- Grit and small stones fall down the back of a jaw crusher's moving jaw. Below, a toggle plate rolls dry in a seat in the jaw's heel. This part roofs over that joint.
- Datum: the upper corner of the heel, where the jaw's back begins. The back is flat and runs up from there.
- Four M12 threads in the back lie in a row 165 mm up from the corner, at 125 and 375 mm on either side of the middle. A steel bar, 40 x 8 mm, clamps the part there.
- The toggle's upper face starts about 46 mm out from the line of the back and 25 mm below the corner. It slopes up and away from the jaw's back, at about 33° to it.
- The toggle is 906 mm wide. It rocks by a few degrees each turn, at 221 rpm, and must not wear the part through.
- Outdoors, all year. 24 a year.

Jaw and toggle move against each other at every turn, and stones drop on whatever lies between them. A steel sheet would dent or crack, so this is natural rubber, 6 mm thick.

The back and the toggle stand about 33° apart. The flap runs down the back, curls through 145° and then lies almost parallel to the toggle. The curl has an outer radius of 45 mm. The free leg is 60 mm long. With a fixed leg of 100 mm it stands about 15 mm off the toggle. The toggle slopes down to the seat, so grit can then slide along it and under the leg. The rubber sags, but how far depends on its hardness. So the fixed leg is 130 mm long. The extra 30 mm brings the free leg 30 x sin 33° = 16 mm nearer, so it lies on the toggle and follows it by its own weight. The toggle then rubs under it by about 2 mm at each turn. The load is light, but how long 6 mm of rubber lasts there is still to be tried.

Of the fixed leg, 20 mm lie above the bolts, as far as the clamping bar reaches, and 110 mm below. The curl then ends 10 mm above the heel's corner. The flap is 880 mm wide, with four holes of 13.5 mm.

The blank is cut from uncured sheet and vulcanised over a form, so it holds its curl and doesn't pull at the bolts. Sheet that is already cured would spring back. The holes are punched afterwards.

CAD program (build123d, mm):

```python
"""Dust flap. Curls from the moving jaw's back onto the toggle, against grit in the seat.

The origin lies on the jaw's back in the middle of the bolt row, 165 above the heel's corner; x runs up the back, z away from it.
"""

import math
from build123d import *

HEEL = (-245, -1775)
HEEL_ANGLE = 133
HEEL_CORNER = (-26, -75)
NECK = (-350, -470)
DUST_WIDE = 880
DUST_T = 6
DUST_R = 45
DUST_LEGS = (130, 60)  # on the jaw's back, and on the toggle
DUST_BOLT_Y = range(-375, 376, 250)
DUST_BAR = (40, 8)
Y = Vector(0, 1, 0)
Z = Vector(0, 0, 1)
CUT = Mode.SUBTRACT
STANDING = (Align.CENTER, Align.CENTER, Align.MIN)


def swung(point, angle, origin=(0, 0)):
    """A point (x, z) turned from x toward z, then counted from origin."""
    c, s = math.cos(math.radians(angle)), math.sin(math.radians(angle))
    return (origin[0] + point[0] * c - point[1] * s, origin[1] + point[0] * s + point[1] * c)


def heading(a, b):
    return math.degrees(math.atan2(b[1] - a[1], b[0] - a[0]))


def facing(point, way):
    """The place of a round part whose z points that way."""
    way = Vector(way)
    return Plane(point, x_dir=Z.cross(way) if way.Y else Y, z_dir=way).location


def on_heel(x, z):
    return swung((x, z), HEEL_ANGLE, HEEL)


BACK_ANGLE = heading(on_heel(*HEEL_CORNER), NECK)
DUST_BEND = round(180 + BACK_ANGLE - HEEL_ANGLE)


def boss(points, way, d, length, mode=Mode.ADD):
    with Locations(*[facing(point, way) for point in points]):
        Cylinder(d / 2, length, align=STANDING, mode=mode)


def drill(points, way, d, depth):
    boss(points, way, d, depth, CUT)


(fixed, free), r = DUST_LEGS, DUST_R - DUST_T / 2
with BuildPart() as flap:
    with BuildSketch(Plane.XZ):
        with BuildLine():
            leg = Line((DUST_BAR[0] / 2, DUST_T / 2), (DUST_BAR[0] / 2 - fixed, DUST_T / 2))
            curl = JernArc(leg @ 1, leg % 1, r, -DUST_BEND)
            PolarLine(curl @ 1, free, direction=curl % 1)
        trace(line_width=DUST_T)
    extrude(amount=DUST_WIDE / 2, both=True)
    drill([(0, y) for y in DUST_BOLT_Y], Z, 13.5, DUST_T)

result = flap.part
```
